Five air lines of a therapy glove connect to the pump unit through this part. The datum is the socket's inner face. Behind it lie five ports of 6.3 mm, in a row at 10 mm pitch and 10.5 mm deep, each with a 5 x 2 mm O-ring in a counterbore 8.6 mm across and 2.7 mm deep. On the datum lies the socket's front plate, 1.8 mm thick, which shuts the rings in. In front of it, a two-part grip begins at 2 mm and holds the part in a slot from 3.7 to 6.4 mm, 50.4 mm wide and 9.4 mm high. The front plate and the grip's front wall each have five holes of 6.3 mm in line with the ports. The glove's tubes, 7 mm outside and 4 mm bore, come from the other side. Air works from -0.5 to 1.0 bar, and safety valves open at -0.55 and 1.1 bar. Users plug it in by hand at each session; 20,000 a year.

What matters is five seals that go in together by hand. Each spigot is 5.5 mm across at its O-ring, which squeezes the 2 mm cord to 1.55 mm, or 22 %. In the port it has 0.4 mm of play all round, so only the ring touches it and small errors of pitch don't bind. The spigots reach 6 mm behind the datum, past the rings. Their tips taper to 4.2 mm, so they enter a 5 mm ring without cutting it.

The part is injection moulded in ABS. The spigots are drawn along their axes, with half a degree of draft, so no parting line crosses an O-ring's seal. The barbs can't be drawn so, as the square backs of their ridges are undercut by 0.2 mm. Two slides form them, and the parting line along each barb must be free of flash, or the tube leaks there.

A flange 50 x 9 x 2.5 mm sits in the grip's slot with 0.1 mm at each face, which fixes the depth of the seals. On its other side are five barbs, 7 mm long and 4.5 mm over the ridge, for the 4 mm bore.

CAD program (build123d, mm):

```python
"""Plug. Five plain spigots, each drawn along its axis out of unbroken steel, so that no parting line crosses an O-ring's seal."""

import math
from functools import cache
from build123d import *

BARB_D, BARB_RIDGE, BARB_L, BARB_BORE = 4.05, 4.5, 7, 2.2  # for polyurethane tube of 4 mm bore
DRAFT = 1
WALL = 2.5
PORT_PITCH = 10
PORTS = [k * PORT_PITCH for k in range(-2, 3)]
FRONT_T = 1.8
SPIGOT_D = 5.5
SPIGOT_IN = 6
SPIGOT_LEAD = 1.6
GLAND_L = 2.7
PLUG_W = 50
PLUG_H = 9
GRIP_WALL = 1.7
NOSE_X = FRONT_T + 0.2  # the grip's nose, 0.2 clear of the socket's front plate
FLANGE_X = NOSE_X + GRIP_WALL + 0.1


@cache
def barb():
    """A solid hose barb along z, from its root; the square back of its ridge bites."""
    r = BARB_D / 2
    with BuildPart() as nipple:
        with BuildSketch(Plane.XZ):
            Polygon((0, 0), (BARB_RIDGE / 2, 0), (r, BARB_L / 2), (BARB_RIDGE / 2, BARB_L / 2), (r - 0.05, BARB_L), (0, BARB_L), align=None)
        revolve(axis=Axis.Z)
    return nipple.part


def facing(x, y=0, z=0, way=1):
    """A plane at that point that looks along x."""
    return Plane((x, y, z), x_dir=(0, 1, 0), z_dir=(way, 0, 0))


def port_cores(way):
    """The plug's five bores, drafted from the back of its flange toward one end."""
    return [Solid.make_cone(BARB_BORE / 2 - 0.08, BARB_BORE / 2 + 0.11, 20, facing(FLANGE_X + WALL, y, way=way)) for y in PORTS]


nipple, lead = barb(), SPIGOT_LEAD - SPIGOT_IN
r = lambda x: SPIGOT_D / 2 + (x + GLAND_L / 2) * math.tan(math.radians(DRAFT / 2))
with BuildPart() as plug:
    with BuildSketch(facing(FLANGE_X + WALL, way=-1)):
        RectangleRounded(PLUG_W, PLUG_H, 1)
    extrude(amount=WALL, taper=DRAFT)
    for y in PORTS:
        with BuildSketch(Plane((0, y, 0))):
            Polygon((FLANGE_X, 0), (FLANGE_X, r(FLANGE_X)), (lead, r(lead)), (-SPIGOT_IN, r(lead) - 0.6), (-SPIGOT_IN, 0), align=None)
        revolve(axis=Axis((0, y, 0), (1, 0, 0)))
        with Locations(facing(FLANGE_X + WALL, y)):
            add(nipple)
    add(port_cores(1) + port_cores(-1), mode=Mode.SUBTRACT)

result = plug.part
```
